An angle sensor reads a small magnet on the rear end of a motor's shaft. This part carries the magnet. Take z = 0 on the shaft's end face, with z pointing away from the shaft.

- Shaft: steel, 12 mm across. Its end has a 6 mm H7 bore, 2.4 mm deep, and behind it an M5 thread usable to 10 mm.
- Magnet: a disc 10 mm across and 2.5 mm thick, magnetised across its diameter.
- Sensor: its face lies at z = 6.5. The air gap to the magnet should be 1.5 mm and must stay between 1 and 2.
- The steel shaft must not draw off the magnet's field.
- A fixed hole, 20 mm across, surrounds the part.
- It turns both ways at up to 3900 rpm and is fitted with a hand tool.
- 100 °C; 20,000 a year.

The field has to reach the sensor, so the holder must be non-magnetic. Brass C360 is, and it turns quickly from hexagon bar. The bar's 13 mm flats take a spanner as they come, and its 15 mm corners leave 2.5 mm to the hole around it.

The gap fixes the height. With the magnet flush at z = 5, the sensor at 6.5 is 1.5 mm away. The pocket is 2.5 mm deep, which leaves 2.5 mm of brass between magnet and steel.

A thread alone centres poorly, so the stud starts with a 5.98 mm pilot, 2 mm long, that fits the shaft's bore. A 3.8 mm neck gives the threading tool room to run out, and 5.5 mm of M5 follows. The magnet is glued in its pocket with 0.03 mm a side. Because the shaft reverses, the stud is set with thread lock.

The part in CadQuery (millimetres):

```python
"""Magnet holder."""

import math
import cadquery as cq

M5 = 5
GLUE = 0.03
HOLDER_PILOT_D = 6
HOLDER_PILOT_L = 2
HOLDER_AF, HOLDER_H, HOLDER_L, HOLDER_NECK = 13, 5, 9, 1.5
DISC_D = 10
DISC_T = 2.5


def holder_outline():
    """Radius and z of the holder's stud, from its tip to the head."""
    pilot, neck, thread = HOLDER_PILOT_D / 2 - 0.01, 1.9, M5 / 2
    return [(thread - 0.6, -HOLDER_L), (thread, 0.6 - HOLDER_L), (thread, -HOLDER_PILOT_L - HOLDER_NECK), (neck, -HOLDER_PILOT_L - HOLDER_NECK), (neck, -HOLDER_PILOT_L),
            (pilot - 0.3, -HOLDER_PILOT_L), (pilot, 0.3 - HOLDER_PILOT_L), (pilot, 0)]


stud = (
    cq.Workplane("XZ")
    .polyline([(0, -HOLDER_L), *holder_outline(), (0, 0)])
    .close()
    .revolve(360, (0, 0, 0), (0, 1, 0))
)

holder = (
    cq.Workplane("XY")
    .polygon(6, HOLDER_AF / math.cos(math.pi / 6))
    .extrude(HOLDER_H)
    .union(stud)
    .faces(">Z")
    .workplane(origin=(0, 0, HOLDER_H))
    .hole(DISC_D + 2 * GLUE, DISC_T)
)

result = holder
```
